- Closes the cable box at the back of a robot's base and carries its connections.
- Datum: base centre line (y) and mounting face (z).
- Box opening: y ±102, z 16 to 126. M5 threads at y 0 and ±110, z 8 and 133. A gasket lies between.
- Power inlet at (39, 45): cut-out 112 x 36, M4 on 130 x 32.
- Signal socket at (−17, 108): 20 mm, M3 on a 22 square.
- Battery box at (−66, 54): 60 square, M4 at 35 above and below.
- Air unions, 12 mm: (−86, 108), (−62, 108).
- Circuit board inside at (46, 98): M3 standoffs on 90 x 36.
- Earth screw, M4, at (−22, 80).
- Heavy floor cables tug at the plugs. Oil mist.
- Must conduct to earth. 3,000 a year.

Two square-cut openings, a scatter of round ones and fifteen small threads in one flat part point to laser-cut sheet: no tool to pay for, and a changed connector costs only a new cutting file.

I choose mild steel because the earth screw and the board's standoffs need a conducting plate. Steel also lets the plate be its own nut. At 4 mm thick it gives an M4 screw nearly six turns and an M3 eight, so only the air unions need nuts behind it, and it stands up to cables being pulled.

The outline is 236 x 139 mm with 5 mm corners. That leaves a land at least 14 mm wide round the box's opening for the gasket and its six M5 screws. The round openings have 0.4 mm of play for socket and unions. After tapping, the plate is tumbled and painted against the mist, with the earth screw's seat and the threads masked.

CAD program (CadQuery, mm):

```python
"""Connector plate. X is the brief's y and Y is its z, from the same datum; the outer face lies on Z = 0, and the box is toward +Z."""

import cadquery as cq

CLEAR = {3: 3.4, 4: 4.5, 5: 5.5, 6: 6.6, 8: 9, 10: 11, 12: 14, 16: 18}


def corners(a, b):
    return [(a, b), (-a, b), (-a, -b), (a, -b)]


def around(at, offsets):
    return [(at[0] + x, at[1] + y) for x, y in offsets]


BOX_H = 140
BOX_W = 236
PANEL_T = 4
PANEL_SCREWS = [(y, z) for y in (-110, 0, 110) for z in (8, BOX_H - 7)]
POWER_AT, SIGNAL_AT, BATTERY_AT, EARTH_AT, AIR_AT = (39, 45), (-17, 108), (-66, 54), (-22, 80), [(-86, 108), (-62, 108)]
POWER_CUT, BATTERY_CUT, SIGNAL_CUT, AIR_CUT = (112, 36), 60, 20, 12
POWER_SCREWS, BATTERY_SCREWS, SIGNAL_SCREWS = corners(65, 16), [(0, -35), (0, 35)], corners(11, 11)  # the power inlet's cut-out and 130 x 32 are those of housing size 24B
BOARD_AT = (46, 98)
BOARD_HOLES = corners(45, 18)


def rounded_plate(at, width, height, r):
    """A plate of the panel's thickness, centred on that point, with rounded corners."""
    return cq.Workplane("XY").center(*at).rect(width, height).extrude(PANEL_T).edges("|Z").fillet(r)


HOUSING_THREADS = around(POWER_AT, POWER_SCREWS) + around(BATTERY_AT, BATTERY_SCREWS) + [EARTH_AT]  # housing and earth screws, M4
SOCKET_THREADS = around(SIGNAL_AT, SIGNAL_SCREWS) + around(BOARD_AT, BOARD_HOLES)  # socket and standoffs, M3

plate = (
    rounded_plate((0, BOX_H / 2 + 0.5), BOX_W, BOX_H - 1, 5)
    .cut(rounded_plate(POWER_AT, *POWER_CUT, 2))
    .cut(rounded_plate(BATTERY_AT, BATTERY_CUT, BATTERY_CUT, 4))
)

for places, d in (
    ([SIGNAL_AT], SIGNAL_CUT + 0.4),
    (AIR_AT, AIR_CUT + 0.4),
    (PANEL_SCREWS, CLEAR[5]),
    (HOUSING_THREADS, 4),
    (SOCKET_THREADS, 3),
):
    plate = plate.cut(cq.Workplane("XY").pushPoints(places).circle(d / 2).extrude(PANEL_T))

result = plate
```
